- Seals the joint between a small oval air cylinder and its lid, and the air holes that open into this joint beside the cylinder.
- Seat: a recess 27.5 x 22.5 mm with 2.25 mm corner radii, centred on the cylinder. The lid's flat face stops 0.75 mm above its floor.
- Cylinder mouth: an oval of 24.6 x 20.6 mm, long axis with the seat's.
- Air holes: four of 2 mm, at ±11.5/±9 mm from the centre. They must stay open and apart from the cylinder. Three go on into the lid; the one at +11.5/-9 ends at the lid's face.
- A piston, 22.8 x 18.8 mm at its top, rises through the opening and must not touch the seal.
- Air at up to 6.5 bar, with traces of oil and grease.
- 1,000 a year, renewed at overhaul.

One flat piece can seal the cylinder and all four holes, which saves separate rings that could be lost at overhaul. Nitrile stands the oil and grease.

Sheet of 1 mm is squeezed by 0.25 mm in the 0.75 mm gap. Sheet varies by 0.1 mm, and even at 0.9 mm it keeps 0.15 mm of squeeze.

The ring follows the mouth of the cylinder, 1.3 mm wide at the ends and 0.9 mm along the sides. An ear of 2.2 mm radius surrounds each air hole. The ears and the ring's long sides end 0.05 mm from the seat's wall, and the ring's two ends 0.15 mm, so the wall backs them there against the pressure. The holes are 2.4 mm, so that the rubber can bulge without closing the 2 mm drillings. Fillets of 1 mm join ears and ring, against tearing.

Webs this narrow are too fine for a steel-rule die, so the sheet is laser-cut.

CAD program (OpenSCAD, mm):

```openscad
// Gasket.

$fn = 96;

LEAD_IN = 0.3;  // chamfer where a piece is fed in
BORE_L = 24;
BORE_W = 20;
RISER_X = 11.5;
RISER_Y = 9;
RISERS = [for (sx = [-1, 1], sy = [-1, 1]) [sx * RISER_X, sy * RISER_Y]];
// a narrow ring of calendered sheet, 1 +-0.1, squeezed by a quarter
GASKET_L = 27.2;
GASKET_W = 22.4;
GASKET_T = 1;
// an ear round each riser, whose hole allows for the bulge
EAR_R = 2.2;
EAR_FILLET = 1;
EAR_HOLE = 2.4;

module slot(l, w) {
    hull()
        for (s = [-1, 1])
            translate([s * (l - w) / 2, 0])
                circle(d = w);
}

module at_risers() {
    for (p = RISERS)
        translate(p)
            children();
}

module outline() {
    difference() {
        // fillets at the ears' roots
        offset(r = -EAR_FILLET)
            offset(delta = EAR_FILLET)
                union() {
                    slot(GASKET_L, GASKET_W);
                    at_risers() circle(r = EAR_R);
                }
        slot(BORE_L + 2 * LEAD_IN, BORE_W + 2 * LEAD_IN);
        at_risers() circle(d = EAR_HOLE);
    }
}

linear_extrude(height = GASKET_T)
    outline();
```
